- Holds a motor and a rotor shaft in mesh inside a drone's arm end. 160,000 a year.
- Datum: rotor axis; x outward along the arm, z up from the shells' joint.
- Above: three bosses with 3.8 mm spigots, 1.2 long, ending at z 2.5, at (3.5, ±16) and (−29.8, 0). They take 2 × 8 tapping screws from below.
- Below: an 8.8 mm round socket, open from z −5.5 down; shell floor at z −11.2.
- Shaft: in two bearings, 3 × 6 × 2.5 mm, at z −9 to −6.5 and 9.2 to 11.7.
- Motor: axis x −15.46, front face up at z 9.4. Can 20.4 mm across, 15.4 over its flats; boss 6.15 × 1.6 mm; two M2 threads 6.15 mm either side along the arm. Its 5.5 mm pinion must pass with it from below.
- A wheel of 13.5 mm radius turns above z 13.
- Loads: 2.6 N lift through the lower bearing, 4.2 N at the teeth, about 5 W of motor heat.

The mesh depends on one distance, so motor and bearings sit in a single moulding. I use polycarbonate, because it stays stiff next to a warm motor.

The bearing tube is 8.4 mm across at its foot, which stands 3.5 mm deep in the lower socket. Each bearing seat has a shoulder. Its six ribs grip by only 0.04 mm, as polycarbonate crazes under lasting strain. The motor's boss centres in a 6.25 mm hole in a 1.3 mm deck, and the pinion passes through the same hole. A skirt 8.4 mm deep surrounds the can and stiffens the deck.

Three ears end in cups for the spigots. The rotor axis lies inside their triangle, so lift presses all three up on to their bosses: about 1.2 N on each outer ear and 0.3 N on the inner. The outer ears are 1.5 mm thick, with gussets back to the tube.

CAD program (CadQuery, mm):

```python
"""Motor holder. Three ears carry it, each with a cup for the spigot of a boss in the upper shell."""

import math
import cadquery as cq

WALL = 1.3
THIN = 1.2  # wall of the small mouldings
DRAFT = 1
CLEAR = 0.2  # between mouldings that slip together
SLIP, CRUSH = 0.08, 0.2  # on the diameter: the play of a moulded seat between its ribs, and the grip of crush ribs
PASS_D = 2.3
BOSS_D = 4.2
SPIGOT_D, SPIGOT_H = 3.8, 1.2
MODULE = 0.4
PINION_TEETH = 11
GEAR_TEETH = 66
MESH_EASE = 0.06  # on the centre distance, so that the holder's tolerance can't use up the backlash
MOTOR_X = -MODULE * (PINION_TEETH + GEAR_TEETH) / 2 - MESH_EASE
MOTOR_D = 20.4
MOTOR_FLATS = 15.4
MOTOR_FACE_Z = 9.4
MOTOR_BOSS_D = 6.15
MOTOR_SCREW_X = 6.15
BEARING_D = 6
BEARING_W = 2.5
BEARING_GRIP = 0.04  # the ribs only centre it: polycarbonate would craze under more
TUBE_D, TUBE_BORE, TUBE_BOTTOM_Z, TUBE_TOP_Z = 8.4, 5, -9, 11.7
EAR_X, EAR_Y, TAIL_EAR_X, EAR_Z, EAR_T, EAR_W, EAR_CUP_D = 3.5, 16, -29.8, 1, 1.5, 4.8, 5.8
EARS = [(EAR_X, -EAR_Y), (EAR_X, EAR_Y), (TAIL_EAR_X, 0)]  # the motor hangs within their triangle
BOTH = (-1, 1)


def slope(degrees):
    return math.tan(math.radians(degrees))


def pin(x, y, d, z0, z1):
    """A plain round hole or peg between two heights."""
    return cq.Workplane(origin=(x, y, min(z0, z1))).circle(d / 2).extrude(abs(z1 - z0))


def post(x, y, d, root, tip, draft=DRAFT):
    """A boss or core pin, d across at its tip and wider towards its root."""
    high = abs(tip - root)
    return cq.Solid.makeCone(d / 2 + high * slope(draft), d / 2, high, cq.Vector(x, y, root), cq.Vector(0, 0, tip - root))


def lead_in(x, y, d, mouth, way, size=0.3):
    """The chamfer at the mouth of a hole that runs up (way 1) or down."""
    return cq.Solid.makeCone(d / 2 + 2 * size, d / 2 - size, 3 * size, cq.Vector(x, y, mouth - way * size), cq.Vector(0, 0, way))


def crush_ribs(d, way, entry, end, angles, grip=CRUSH, root=CRUSH / 2):
    """Low V-shaped ribs on a shaft (way 1) or in a bore that mates with diameter d; they fade out towards the entry."""
    ramp = math.copysign(0.6, end - entry)
    sections = []
    for z, sunk in ((entry, CRUSH), (entry + ramp, 0), (end, 0)):
        tip, foot = d / 2 + way * (grip / 2 - sunk), d / 2 - way * (root + sunk)
        corners = [cq.Vector(tip, 0, z), cq.Vector(foot, way * 0.3, z), cq.Vector(foot, -way * 0.3, z)]
        sections.append(cq.Wire.makePolygon(corners, close=True))
    rib = cq.Workplane(obj=cq.Solid.makeLoft(sections, True))
    return [rib.rotate((0, 0, 0), (0, 0, 1), angle) for angle in angles]


def pad(x, y, w, l, root, tip, draft=DRAFT):
    """A rib, pocket or slot, w by l at its tip and wider towards its root."""
    grow = abs(tip - root) * slope(draft)
    return (
        cq.Workplane(origin=(x, y, root))
        .rect(w + 2 * grow, l + 2 * grow)
        .workplane(offset=tip - root)
        .rect(w, l)
        .loft(ruled=True)
    )


def prism(plane, outline, half):
    """An outline on a plane, extruded to both sides."""
    return cq.Workplane(plane).polyline(outline).close().extrude(half, both=True)


def turned(outline):
    """An outline of (radius, height), revolved about z."""
    return cq.Workplane("XZ").polyline(outline).close().revolve(360, (0, 0, 0), (0, 1, 0))


def motor_section(z, grow=0.0):
    r, flat = MOTOR_D / 2 + grow, MOTOR_FLATS / 2 + grow
    x = math.sqrt(r**2 - flat**2)
    return (
        cq.Workplane(origin=(MOTOR_X, 0, z))
        .moveTo(-x, -flat)
        .lineTo(x, -flat)
        .threePointArc((r, 0), (x, flat))
        .lineTo(-x, flat)
        .threePointArc((-r, 0), (-x, -flat))
        .close()
        .val()
    )


def motor_pocket():
    return cq.Solid.makeLoft([motor_section(EAR_Z, CLEAR + 0.05), motor_section(MOTOR_FACE_Z, CLEAR / 2)], True)


def tube_bore():
    """Seats for two MR63 bearings, each with a lead-in and a shoulder, against which the shaft's head and the gear keep them."""
    seat, waist = (BEARING_D + SLIP) / 2, TUBE_BORE / 2
    return turned([(0, TUBE_BOTTOM_Z), (seat + 0.3, TUBE_BOTTOM_Z), (seat, TUBE_BOTTOM_Z + 0.3), (seat, TUBE_BOTTOM_Z + BEARING_W), (waist + 0.05, TUBE_BOTTOM_Z + BEARING_W),
                   (waist - 0.1, EAR_Z), (waist, TUBE_TOP_Z - BEARING_W), (seat, TUBE_TOP_Z - BEARING_W), (seat, TUBE_TOP_Z - 0.3), (seat + 0.3, TUBE_TOP_Z), (0, TUBE_TOP_Z)])


deck, rim = MOTOR_FACE_Z + WALL, EAR_Z + EAR_T + SPIGOT_H - 0.1
ear_angle, ear_reach = math.degrees(math.atan2(EAR_Y, EAR_X)), math.hypot(EAR_X, EAR_Y)

holder = cq.Workplane(obj=post(0, 0, TUBE_D, EAR_Z, TUBE_BOTTOM_Z)).union(post(0, 0, TUBE_D, EAR_Z, TUBE_TOP_Z))
holder = holder.union(cq.Solid.makeLoft([motor_section(EAR_Z, THIN + 0.25), motor_section(deck, THIN + 0.1)], True))
holder = holder.union(pad(MOTOR_X / 3, 0, 4, 5, EAR_Z, deck))  # ties the ring to the tube
for s in BOTH:
    ear = (
        cq.Workplane(origin=(EAR_X / 2, s * EAR_Y / 2, EAR_Z))
        .slot2D(ear_reach + EAR_W, EAR_W, s * ear_angle)
        .extrude(EAR_T)
    )
    gusset_end = ear_reach - BOSS_D / 2 - 0.3
    gusset = prism("XZ", [(0, EAR_Z), (gusset_end, EAR_Z), (gusset_end, EAR_Z + EAR_T), (TUBE_D / 2 - 1, deck), (0, deck)], THIN)
    gusset = gusset.intersect(pad(0, 0, 3 * ear_reach, THIN - 0.2, EAR_Z, deck))
    holder = holder.union(ear).union(gusset.rotate((0, 0, 0), (0, 0, 1), s * ear_angle))
holder = holder.union(pad((MOTOR_X + TAIL_EAR_X) / 2, 0, MOTOR_X - TAIL_EAR_X, EAR_W, EAR_Z, rim))
for x, y in EARS:
    holder = holder.union(post(x, y, EAR_CUP_D, EAR_Z, rim))

holder = holder.cut(motor_pocket()).cut(tube_bore())
for x, y in EARS:
    holder = holder.cut(pin(x, y, SPIGOT_D + CLEAR, EAR_Z + EAR_T, rim))
    holder = holder.cut(lead_in(x, y, SPIGOT_D + CLEAR, rim, -1, 0.2))
for mouth, inward in ((TUBE_BOTTOM_Z, 1), (TUBE_TOP_Z, -1)):
    for rib in crush_ribs(BEARING_D, -1, mouth + inward * 0.35, mouth + inward * BEARING_W, range(0, 360, 60), BEARING_GRIP):
        holder = holder.union(rib)

holder = (
    holder.copyWorkplane(cq.Workplane(origin=(MOTOR_X, 0, deck)))
    .pushPoints([(0, 0)])
    .hole(MOTOR_BOSS_D + 0.1, 2 * WALL)  # centres the motor, and so sets the mesh
    .pushPoints([(-MOTOR_SCREW_X, 0), (MOTOR_SCREW_X, 0)])
    .hole(PASS_D, 2 * WALL)
)
holder = (
    holder.copyWorkplane(cq.Workplane(origin=(0, 0, EAR_Z + EAR_T)))
    .pushPoints(EARS)
    .hole(PASS_D, 2 * EAR_T)
)

result = holder
```
